We need the lower front cover of a robot's trunk, which is also an air inlet. A fan higher up draws about 1.1 l/s through this cover; keep the air below 3 m/s so that it stays quiet.

From the waist's output face (x sideways, y back, z up): the cover above ends along a line through (±30, 149), (±46, 130), (±76, 86) and (±150, 78) in x and z. The rear cover begins at y = 25, and the vestige of its gate stands on that rim at z = 72, on the side where x is negative. Two M3 pillars end at x = ±50, y = -62, z = 68. The trunk's metal foot comes forward to y = -10, with half widths of 44 mm at z 0 and 68 at z 26, and has a round hub 67 mm across, centred on the waist's axis (x = 0, y = 0), which so comes forward to y = -33.5. The pelvis turns just below, its top at z = -1. Electronics reach forward to y = -42, and a radio aerial at x = -59, z = 90 reaches y = -50.

No load beyond a hand leaning on it. 400 a year, indoors.

Air sets the openings: 1.1 l/s at under 3 m/s needs some 370 mm². Three slots of about 23 by 6 mm, low down at z = 11, give about 400 mm², so the air enters at about 2.8 m/s and rises past the electronics.

The cover is a PC-ABS moulding, 2.5 mm thick, tapered toward the waist and parted from the rear cover at y = 25, where it is widest. It therefore leaves the tool straight forward, and the slots are drafted the same way. Its skin lies 2 mm deeper than the trunk's general form, so the cover above stands proud of it, and small errors at the 0.4 mm seam don't show.

The lower edge is cut out round the metal foot and its hub. Two M3 screws in drafted wells hold the cover on the pillars.

CAD program (CadQuery, mm):

```python
"""Belly."""

import math
import cadquery as cq

SHOULDER_Y = 25
COVER_WALL = 2.5
SEAM = 0.4  # between neighbouring covers
FAR = 450  # reaches through any piece
CLEAR = {2.5: 2.9, 3: 3.4, 4: 4.5, 5: 5.5}  # ISO 273 medium
FLANGE = 60

RIB_FACETS = ((127, 25, 200), (108, 25, 92), (93, 25, 20), (60, 25, -1),
              (100, -30, 200), (96, -42, 92), (78, -40, 22), (44, -44, 1), (36, -84, 170), (62, -80, 96), (18, -86, 90), (42, -76, 20),
              (102, 80, 200), (90, 80, 92), (78, 78, 22), (50, 76, 0.5), (68, 117, 200), (67, 117, 20))
TORSO_BLEND, BELLY_STEP = 9, 2
BELLY_LINE = ((30, 149), (46, 130), (76, 86), (150, 78), (150, -20))  # where the chest ends
BELLY_VENTS, BELLY_VENT = ((-27, 11), (0, 11), (27, 11)), (23, 6)
BELLY_GATE_Z, GATE_RELIEF = 72, (13, 0.5)  # length, depth
FRAME = ((44, 0), (68, 26), (72, 140), (104, 186), (104, 262))
FRAME_Y = (-10, 62)
COVER_POST = (50, -62, 68)  # mirrored in x
WELL_FLOOR, WELL_D = 2, 6.6  # sunk seats for the covers' M3 screws


def whole(half):
    """A half outline and its mirror image."""
    return (*half, *((-u, v) for u, v in reversed(half)))


def oblong(width, height, at=(0, 0)):
    return tuple((at[0] + u * width / 2, at[1] + v * height / 2) for u, v in ((-1, -1), (1, -1), (1, 1), (-1, 1)))


def grown(corners, by):
    """A polygon with its sides moved outward, anticlockwise."""
    points = [cq.Vector(*c) for c in corners]
    if sum(a.cross(b).z for a, b in zip(points, points[1:] + points[:1])) < 0:
        points.reverse()
    normals = [(b - a).normalized().cross(cq.Vector(0, 0, 1)) for a, b in zip(points, points[1:] + points[:1])]
    moved = [p + (m + n) * (by / (1 + m.dot(n))) for p, m, n in zip(points, normals[-1:] + normals, normals)]
    return [(p.x, p.y) for p in moved]


def profile(corners, radius=0, grow=0):
    points = grown(corners, grow)
    sketch = cq.Sketch().polygon([*points, points[0]])
    return sketch.vertices().fillet(radius) if radius else sketch


def flared(start, end, corners, radius=0, grow=0, flare=0):
    """A polygon with round corners, between two levels of y; flare widens it toward the end."""
    first = profile(corners, radius, grow)
    last = profile(corners, radius, grow + flare).moved(cq.Location((0, 0, start - end)))
    return cq.Workplane("XZ", origin=(0, start, 0)).placeSketch(first, last).loft(ruled=True)


def convex_polyhedron(corners):
    points = [cq.Vector(*c) for c in corners]
    sides = {}  # corner numbers of each facet, and its normal
    for i, a in enumerate(points):
        for j in range(i + 1, len(points)):
            for k in range(j + 1, len(points)):
                normal = (points[j] - a).cross(points[k] - a)
                if normal.Length < 1e-6:
                    continue
                normal = normal.normalized()
                level = a.dot(normal)
                heights = [p.dot(normal) - level for p in points]
                if min(heights) > -1e-6 or max(heights) < 1e-6:
                    sides[tuple(n for n, h in enumerate(heights) if abs(h) < 1e-6)] = normal
    faces = []
    for numbers, normal in sides.items():
        ring = [points[n] for n in numbers]
        middle = sum(ring, cq.Vector(0, 0, 0)) * (1 / len(ring))
        u = (ring[0] - middle).normalized()
        v = normal.cross(u)
        ring.sort(key=lambda p: math.atan2((p - middle).dot(v), (p - middle).dot(u)))
        faces.append(cq.Face.makeFromWires(cq.Wire.makePolygon(ring, close=True)))
    return cq.Solid.makeSolid(cq.Shell.makeShell(faces))


def faceted_core(facets, blend, parting_y):
    """Flat facets through corner points, mirrored in x, drawn in to leave room for the blend. It is widest at the parting."""
    points = [list(p) for p in sorted({(s * x, y, z) for x, y, z in facets for s in (1, -1)})]
    for i in range(3):
        low, high = min(p[i] for p in points), max(p[i] for p in points)
        mid = parting_y if i == 1 else (low + high) / 2
        for p in points:
            p[i] -= blend * (p[i] - mid) / (high - mid if p[i] > mid else mid - low)
    return convex_polyhedron(points)


core = faceted_core(RIB_FACETS, TORSO_BLEND, SHOULDER_Y)


def belly_form(inset):
    """The core grown to a body with blended edges."""
    skin = cq.Workplane(obj=core).shell(TORSO_BLEND - BELLY_STEP - inset)
    outside = max(skin.val().Shells(), key=lambda s: s.Area())
    return cq.Workplane(obj=cq.Solid.makeSolid(outside))


def well(depth, d):
    """Drafted rounds at both posts, widening toward the front."""
    x, y, z = COVER_POST
    wide = d / 2 + 60 * math.tan(math.radians(1))
    cone = cq.Solid.makeCone(d / 2, wide, 60, cq.Vector(x, y - depth, z), cq.Vector(0, -1, 0))
    return cq.Workplane(obj=cone).mirror("YZ", union=True)


keep = flared(SHOULDER_Y + 1, -100, whole(BELLY_LINE), 4, -2, 2.4)
front = cq.Workplane("XZ", origin=(0, SHOULDER_Y - SEAM / 2, 0)).rect(2 * FAR, 2 * FAR).extrude(FAR)

room = belly_form(COVER_WALL).cut(well(0, WELL_D + 3.6))
cover = belly_form(0).intersect(front).cut(room).intersect(keep)

for spot in BELLY_VENTS:
    cover = cover.cut(flared(-35, -85, oblong(*BELLY_VENT, spot), min(BELLY_VENT) / 2 - 0.6, -0.4, 0.8))

# Round the foot of the frame and, in front, its hub
foot = flared(FRAME_Y[0] - SEAM, SHOULDER_Y + 1, whole(((FRAME[0][0] - 7, -8), FRAME[1])), 0, 2 * SEAM, 2.3)
hub = (
    cq.Workplane("XY", origin=(0, 0, -5))
    .polyline(whole(((FLANGE / 2 + 4, -FLANGE / 2 - 4), (FLANGE / 2 + 6, 24))))
    .close()
    .extrude(13)
    .edges("|Z")
    .fillet(20)
)
cover = cover.cut(foot).cut(hub)

screws = (
    cq.Workplane("XZ", origin=(0, COVER_POST[1] + 1, 0))
    .pushPoints([(-COVER_POST[0], COVER_POST[2]), (COVER_POST[0], COVER_POST[2])])
    .circle(CLEAR[3] / 2)
    .extrude(4)
)
cover = cover.cut(well(WELL_FLOOR, WELL_D)).cut(screws)

# In the rim, opposite the neighbour's gate
length, depth = GATE_RELIEF
relief = flared(SHOULDER_Y - SEAM / 2 - depth, SHOULDER_Y, oblong(FAR, length, (-FAR / 2, BELLY_GATE_Z)), flare=depth)

result = cover.cut(relief)
```
